Water jets push a turbine downstream with about 9 N while it spins at 4,100 rpm. This part, in the nose of the turbine's gear, takes that push against the end of a nearly still, ground steel pin.

From the gear's nose face:
- a 4 mm hole goes 3 mm in, on the axis, with a vent behind it, so pressure is equal on both sides;
- the pin's end, flat over 2.6 mm, stands 1.6 mm out when the turbine is at rest. The turbine should then be free to move 0.8 mm;
- planet gears turn alongside and come to within 3.85 mm of the axis.

Everything is under water at up to 80 °C, without grease. The part must be replaceable on its own. Make 300 a year.

On the 2.6 mm flat, 9 N gives 9 / 5.3 = 1.7 MPa, and the fastest point rubs at 0.56 m/s. Carbon-filled PTFE is chosen to run on ground steel with only water between them. The pad is a mushroom turned from rod.

Its head is 0.8 mm thick: the 1.6 mm between nose and pin less the 0.8 mm of free travel. At 6.5 mm across, it covers the pin's end with room to spare and stays 0.6 mm clear of the planets' tips.

The shank is 4.08 mm for the 4 mm hole, so it holds by its press fit and can be pulled out when the head is worn. It is 2.7 mm long in a 3 mm hole, which lets the head seat flat on the nose before the shank meets the floor. A chamfer leads it in.

CAD program (CadQuery, mm):

```python
"""Thrust pad."""

import cadquery as cq

FINE_EDGE = 0.3
PAD_D, PAD_T, PAD_SHANK_D, PAD_SHANK_L = 6.5, 0.8, 4, 2.7  # the plastic pad in the turbine gear's nose, which takes the jets' thrust
BUSH_TIGHT = 0.08  # the shank is this much over its hole, for the press fit

pad = (
    cq.Workplane("XY")
    .circle((PAD_SHANK_D + BUSH_TIGHT) / 2)
    .extrude(-PAD_SHANK_L)
    .faces("<Z")
    .edges()
    .chamfer(FINE_EDGE)
    .union(cq.Workplane("XY").circle(PAD_D / 2).extrude(PAD_T))
)

result = pad
```
